Four screws hold the service hatch on the back of a robot, and each needs a thread behind the 3 mm ABS shell. An M4 x 12 screw comes from outside through the 3 mm hatch and a 4.5 mm hole in the shell, reaches about 6 mm behind the wall and is tightened to 1 N m. The hatch comes off whenever the air filter is washed, so the thread must stand frequent use, and the part has to stay in place when the screw is out. 400 are needed a year.

ABS 3 mm thick holds no lasting thread, so the boss carries a metal insert M4, 8 mm long, set hot into a 5 mm hole. The body round it is 11 mm across, which leaves 3 mm of wall, and 10 mm long, so the insert is fully enclosed.

The boss is bonded behind the wall. Tightening the screw pulls it against the shell, so the adhesive has to resist only the turning. A flange 18 mm across and 3 mm thick gives it 235 mm² of bond, and 1 N m stresses that with about 0.9 MPa at the rim.

The hole runs right through, so a longer screw would not jam. Sintered PA12 takes heat-set inserts well, and hundreds of such small pieces fit into one build without a mould.

CAD program (build123d, mm):

```python
"""Hatch boss. Bonded behind the rear shell, with an insert M4."""

from build123d import *

WALL = 3
SERVICE_BOSS_D = 18
SERVICE_BOSS_H = 10
UP = (Align.CENTER, Align.CENTER, Align.MIN)


def boss(d, z0, z1, places=((0, 0),), mode=Mode.ADD):
    with Locations(*[(x, y, z0) for x, y in places]):
        Cylinder(d / 2, z1 - z0, align=UP, mode=mode)


def bore(d, z0, z1, places=((0, 0),)):
    boss(d, z0, z1, places, Mode.SUBTRACT)


with BuildPart() as part:
    boss(SERVICE_BOSS_D, -WALL, 0)
    boss(11, -SERVICE_BOSS_H, 0)
    bore(5, -SERVICE_BOSS_H, 0)

result = part.part
```
